This is the fixed foot of a 200 kg welding arm, 300 a year, held to its stand by four M12 screws at (±130, ±130) mm and 10 mm dowels at (96, 136) and (−96, −136), measured on the mounting face from the turning axis, x forward. It carries a reducer's fixed output at 80 mm height, 150 mm across with eight M10 threads on a 118 mm circle, and a 55 mm cable tube with four M5 screws on 72 mm; the reducer's 222 mm case turns above that, under a turret rim at 141 mm, from which a 30 mm stop buffer hangs at radius 127 mm down to 119 mm, on a 20 mm steel pin whose head ends at 116 mm. It takes 2,500 N m of tipping and 1,225 N m of twist, lets in twelve leads through two 35 × 60 mm sockets at the rear, holds an M5 earth screw in its connector box and, in its left side, a 5 mm pin of the gauge that sets the turning axis to zero, and must feed grease to the reducer and keep it in.

Two rooms, one above the other, with a connector box behind, suit a sand casting in ductile iron. It has walls of about 10 mm, about 1.5° of draft, and about 3 mm of stock on the milled faces.

A deck from 66 to 80 mm parts the rooms. The reducer is centred in a 150 mm seat on top, and its eight M10 screws come up from the open cable room below. Twist loads each with 1,225 / 0.059 / 8 = 2.6 kN. Two O-ring recesses in the deck, round the tube and under the reducer, keep grease out of the cable room. A drilled way from the left side brings new grease in under the reducer.

A cast lug at the rear of the upper room meets the buffer, which pushes with 1,225 / 0.127 = 9.6 kN when the drive leans on it. A runaway arm strikes harder, up to the force that bends the buffer's steel pin: with a yield point of 750 MPa, and 13 mm from the turret's rim to the middle of the contact, 20³ / 6 × 750 / 13 = 77 kN. The lug has not been worked out for that blow, and must be before the pattern is made. The rim ends at 138 mm, 3 mm under the turret. The rear face is milled flat and tapped M5 for a panel and a lid.

The model, in build123d:

```python
"""Base."""

import functools
import math
from types import SimpleNamespace as Sizes
from build123d import *

ADD, CUT = Mode.ADD, Mode.SUBTRACT
PITCH = {3: 0.5, 4: 0.7, 5: 0.8, 6: 1.0, 8: 1.25, 10: 1.5, 12: 1.75, 16: 2}
CLEAR = {3: 3.4, 4: 4.5, 5: 5.5, 6: 6.6, 8: 9, 10: 11, 12: 13.5, 16: 17.5}
GRIP = 0.025  # play of the dowels, which are pressed into the stand, added to their bores here
LEAD = 0.5  # lead-in chamfer
STOCK = 3  # left on a casting's faces for the mill
DRAFT = 1.5
O_CORD, O_DEPTH, O_WIDTH = 2, 1.6, 2.6  # O-rings are squeezed by a fifth
PLUG_M, PLUG_PITCH = 10, 1  # grease plugs, DIN 906 M10 x 1
SHOULDER_X = 160
SHOULDER_Z = 405
ARM_LENGTH = 580
ELBOW_RISE = 135
FOREARM_LENGTH = 665


def circle(pcd, count, start=0, centre=(0, 0)):
    """Evenly spaced spots on a pitch circle."""
    return [polar(pcd / 2, start + 360 * k / count, centre) for k in range(count)]


def polar(r, angle, centre=(0, 0)):
    return (centre[0] + r * math.cos(math.radians(angle)), centre[1] + r * math.sin(math.radians(angle)))


def grid(first, second):
    return [(a, b) for a in first for b in second]


def square(half):
    return grid((-half, half), (-half, half))


def rect(a0, a1, b0, b1, r=0):
    return [(a0, b0, r), (a1, b0, r), (a1, b1, r), (a0, b1, r)]


BASE_BOLTS = square(130)
BASE_PINS = [(96, 136), (-96, -136)]
BASE_PIN_D = 10
BASE_PIN_DEPTH = 13
RV50C = Sizes(out=150, body=182, flange=222, front=32, back=52, length=68, bore=72, m=10, case=circle(202, 8), out_m=10, outs=circle(118, 8), seal=(150, 170, 10))
BASE_SQUARE, FOOT_HEIGHT, PAD_HEIGHT, BASE_R, BASE_HEIGHT, BASE_WALL = 302, 18, 30, 157, 138, 10
DECK_UNDER, DECK_TOP, DECK_DRAINS = 66, 80, circle(230, 4, 45)
BOX_BACK = -225
BOX_RIGHT = -84
BOX_LEFT = 102
BOX_HEIGHT = 126
BOX_MIDDLE = 62
PANEL_SCREWS = grid((-74, 37), (9, 116))
LID_SCREWS = grid((53, 92), (9, 116))
EARTH_X, EARTH_AT = -168, (-10, 86)
TUBE_D = 55
TUBE_SCREWS = circle(72, 4, 45)
DECK_RING, GREASE_WAY, GREASE_Z, GREASE_MOUTH, GREASE_STEP = 80, (-13, 30), 73, 154.5, 90  # grease enters J1 under the reducer, from the left
J1_STOP_R, J1_LUG_TOP = 127, BASE_HEIGHT - 1
SKIRT_R = 170
SHOULDER_HUB_R = 99
ELBOW_HUB_R = 70
HUB_PILOT = 4
ELBOW_R = 80
NOSE_D = 112
NECK_R = 54
FORK_R = 49
WRIST_R = 42
ZERO_D, ZERO_HOLES = 5, {
    "Base": [("y", 154.5, 148, (0, 128))],
    "Turret": [("y", SKIRT_R, 164, (0, 150)), ("x", SHOULDER_X - 111, SHOULDER_X - 104, (-52, SHOULDER_Z))],
    "Lower arm": [("x", -SHOULDER_HUB_R, -92, (-76, 0)), ("x", ELBOW_HUB_R, 63, (-60, ARM_LENGTH))],
    "Elbow housing": [("x", ELBOW_R, 73, (-40, 0)), ("z", ELBOW_RISE - NOSE_D / 2, ELBOW_RISE - 50, (146, 0))],
    "Forearm": [("z", -NECK_R, -47, (182, 0)), ("z", FORK_R, 42.5, (FOREARM_LENGTH, 53))],
    "Wrist housing": [("z", WRIST_R, 35, (0, 26)), ("z", -40.5, -34, (45, 0))],
    "Tool flange": [("y", -27.5, -22, (0, 5))],
}


def point(axis, s, a=0, b=0):
    return Vector({"x": (s, a, b), "y": (a, s, b), "z": (a, b, s)}[axis])


def sketch(corners):
    """A flat face through (point, corner radius) pairs."""
    ends = []
    for (before, _), (here, r), (after, _) in zip(corners[-1:] + corners, corners, corners[1:] + corners[:1]):
        u, v = (before - here).normalized(), (after - here).normalized()
        half = math.radians(u.get_angle(v)) / 2
        run = r / math.tan(half) if r else 0
        ends.append((here + u * run, here + (u + v).normalized() * (r / math.sin(half) - r) if r else None, here + v * run))
    edges = []
    for (a, middle, b), following in zip(ends, ends[1:] + ends[:1]):
        if middle is not None:
            edges.append(Edge.make_three_point_arc(a, middle, b))
        if (following[0] - b).length > 1e-5:
            edges.append(Edge.make_line(b, following[0]))
    return Face(Wire(edges))


def outline(axis, s, corners):
    return sketch([(point(axis, s, *c[:2]), c[2] if len(c) > 2 else 0) for c in corners])


def block(axis, corners, start, end, mode=ADD, draft=0):
    """An extruded outline, which narrows by its draft from start to end."""
    extrude(outline(axis, start, corners), abs(end - start), dir=point(axis, math.copysign(1, end - start)), taper=draft, mode=mode)


def turned(axis, profile, spots=((0, 0),), mode=ADD):
    """A profile of (radius, place, corner radius) revolved about each spot."""
    side = (0, 1) if axis == "x" else (1, 0)
    shape = Solid.revolve(sketch([(point(axis, c[1], c[0] * side[0], c[0] * side[1]), c[2] if len(c) > 2 else 0) for c in profile]), 360, Axis((0, 0, 0), point(axis, 1)))
    with Locations(*[point(axis, 0, *spot) for spot in spots]):
        add(shape, mode=mode)


def rod(axis, d, start, end, spots=((0, 0),), mode=ADD, bore=0):
    turned(axis, [(bore / 2, start), (d / 2, start), (d / 2, end), (bore / 2, end)], spots, mode)


def boss(axis, d, start, end, spots=((0, 0),), mode=ADD, edge=2):
    """A cast boss of diameter d at its end, drafted and rounded."""
    root = d / 2 + abs(end - start) * math.tan(math.radians(DRAFT + 0.5))
    turned(axis, [(0, start), (root, start), (d / 2, end, edge), (0, end)], spots, mode)


def holes(axis, d, start, end, spots=((0, 0),)):
    rod(axis, d, start, end, spots, CUT)


def seat(axis, d, mouth, end, spots=((0, 0),)):
    """A bore for a pilot or a bearing, with its lead-in."""
    lead = math.copysign(LEAD, end - mouth)
    turned(axis, [(0, mouth), (d / 2 + LEAD, mouth), (d / 2, mouth + lead), (d / 2, end), (0, end)], spots, CUT)


def sealed_seat(axis, d, mouth, end, spots=((0, 0),)):
    """A pilot's bore with a recess at its mouth, in which the flange squeezes an O-ring."""
    floor = mouth + math.copysign(O_DEPTH, end - mouth)
    holes(axis, d + 2 * O_WIDTH, mouth, floor, spots)
    seat(axis, d, floor, end, spots)


def tapped(axis, m, mouth, end, spots=((0, 0),)):
    """Blind threads, drilled three pitches deeper."""
    way, core = math.copysign(1, end - mouth), round(m - PITCH[m] + 0.001, 1) / 2
    floor = end + way * 3 * PITCH[m]
    turned(axis, [(0, mouth), (m / 2, mouth), (m / 2, end), (core, end), (core, floor), (0, floor + way * core * math.tan(math.radians(20)))], spots, CUT)


def pin_holes(axis, d, mouth, end, spots=((0, 0),)):
    """Blind and reamed; they end in the drill's point."""
    way = math.copysign(1, end - mouth)
    turned(axis, [(0, mouth - 2 * way), (d / 2, mouth - 2 * way), (d / 2, end), (0, end + way * d / 2 * math.tan(math.radians(31)))], spots, CUT)


def zero_holes(piece):
    for axis, mouth, end, at in ZERO_HOLES[piece]:
        pin_holes(axis, ZERO_D, mouth, end, [at])


def lean(height):
    """How far a cast wall leans in over that height."""
    return abs(height) * math.tan(math.radians(DRAFT))


@functools.cache
def base_body():
    with BuildPart() as body:
        half = BASE_SQUARE / 2
        block("z", rect(-half, half, -half, half, 21), -STOCK, FOOT_HEIGHT, draft=DRAFT)
        turned("z", [(0, -STOCK), (BASE_R + 5.5, -STOCK), (BASE_R + 5, FOOT_HEIGHT - 2), (BASE_R, FOOT_HEIGHT + 6, 8), (BASE_R - lean(BASE_HEIGHT - 20), BASE_HEIGHT, 3), (0, BASE_HEIGHT)])
        boss("z", 37, 10, PAD_HEIGHT + 2, BASE_BOLTS, edge=1.5)
        fillet(body.edges(Select.NEW), 3)
        block("z", rect(BOX_BACK - 2.5 - lean(BOX_HEIGHT), -100, BOX_RIGHT - lean(BOX_HEIGHT), BOX_LEFT + lean(BOX_HEIGHT), 4), -STOCK, BOX_HEIGHT, draft=DRAFT)
        fillet(body.edges(Select.NEW).filter_by(lambda edge: edge.center().Z > PAD_HEIGHT), 8)
    return body.part


def grease_rib():
    return rect(GREASE_WAY[0] - 9, GREASE_WAY[0] + 9, 70, BASE_R, 3)


@functools.cache
def base_well():
    """The room above the deck, in which the J1 reducer stands"""
    with BuildPart() as well:
        inner = BASE_R - BASE_WALL - 2
        turned("z", [(0, DECK_TOP + STOCK), (RV50C.out / 2 - 6, DECK_TOP + STOCK), (RV50C.out / 2 - 3, DECK_TOP + 6, 2), (86, DECK_TOP + 6, 2), (90, DECK_TOP - 3, 4),
                     (inner - 1.5, DECK_TOP - 3, 6), (inner + 0.4, BASE_HEIGHT + 10), (0, BASE_HEIGHT + 10)])
        block("z", rect(-inner - 8, -J1_STOP_R + 10, -15, 15, 5), DECK_TOP - 10, J1_LUG_TOP, CUT, DRAFT)  # the J1 stop lug
        block("z", grease_rib(), GREASE_Z, GREASE_Z + 9, CUT, DRAFT)
    return well.part


@functools.cache
def base_core():
    """The cable room under the deck and in the connector box"""
    with BuildPart() as core:
        inner = BASE_R - BASE_WALL
        turned("z", [(0, -10), (inner - 7, -10), (inner - 7, 12, 3), (inner, 22, 6), (inner - 1.5, DECK_UNDER + 1, 6), (81, DECK_UNDER + 1, 3), (75, DECK_UNDER - STOCK, 3), (0, DECK_UNDER - STOCK)])
        block("z", grease_rib(), GREASE_Z, GREASE_Z - 9, CUT, DRAFT)
        block("x", rect(BOX_RIGHT + 12, BOX_LEFT - 9, BOX_MIDDLE - 38, BOX_MIDDLE + 38, 8), BOX_BACK - 15, BOX_BACK + 20)
        block("x", rect(-62, 62, 20, DECK_UNDER - 6, 8), -BASE_R - 20, -110)
        with BuildPart() as box:
            block("x", rect(BOX_RIGHT + 9, BOX_LEFT - 8, 9, BOX_HEIGHT - 9), BOX_BACK + 14, -BASE_R - 6)
            fillet(box.edges(), 5)
        boss("x", 18, -BASE_R, EARTH_X - 2, [EARTH_AT], CUT, edge=1)
    return core.part


with BuildPart() as base:
    add(base_body())
    add([base_well(), base_core()], mode=CUT)
    block("z", rect(-300, 300, -300, 300), -10, 0, CUT)
    holes("z", 44, PAD_HEIGHT, PAD_HEIGHT + 10, BASE_BOLTS)
    holes("z", 14, 0, PAD_HEIGHT, BASE_BOLTS)
    block("x", rect(-120, 120, -10, 140), BOX_BACK - 20, BOX_BACK, CUT)
    tapped("x", 5, BOX_BACK, BOX_BACK + 9, PANEL_SCREWS + LID_SCREWS)
    holes("x", 22, EARTH_X - 3, EARTH_X, [EARTH_AT])
    tapped("x", 5, EARTH_X, EARTH_X + 9, [EARTH_AT])
    holes("z", 184, DECK_TOP + HUB_PILOT, DECK_TOP + 10)
    seat("z", RV50C.out, DECK_TOP + HUB_PILOT, DECK_TOP)
    holes("z", 164, DECK_UNDER - 10, DECK_UNDER)
    sealed_seat("z", TUBE_D, DECK_UNDER, DECK_TOP)
    holes("z", DECK_RING + 2 * O_CORD, DECK_TOP, DECK_TOP - O_DEPTH)
    holes("z", CLEAR[RV50C.out_m], DECK_UNDER, DECK_TOP, RV50C.outs)
    holes("z", 5, DECK_TOP, GREASE_Z, [GREASE_WAY])
    for d, end, tip in ((PLUG_M, GREASE_MOUTH - 11, 0), (PLUG_M - PLUG_PITCH, GREASE_STEP, 2.7), (7, GREASE_WAY[1] - 1, 2.1)):
        turned("y", [(0, BASE_R), (d / 2, BASE_R), (d / 2, end), (0, end - tip)], [(GREASE_WAY[0], GREASE_Z)], CUT)
    holes("z", 6, DECK_UNDER, DECK_TOP, DECK_DRAINS)
    tapped("z", 5, DECK_UNDER, DECK_UNDER + 6.5, TUBE_SCREWS)
    pin_holes("z", BASE_PIN_D + GRIP, 0, BASE_PIN_DEPTH, BASE_PINS)
    zero_holes("Base")

result = base.part
```
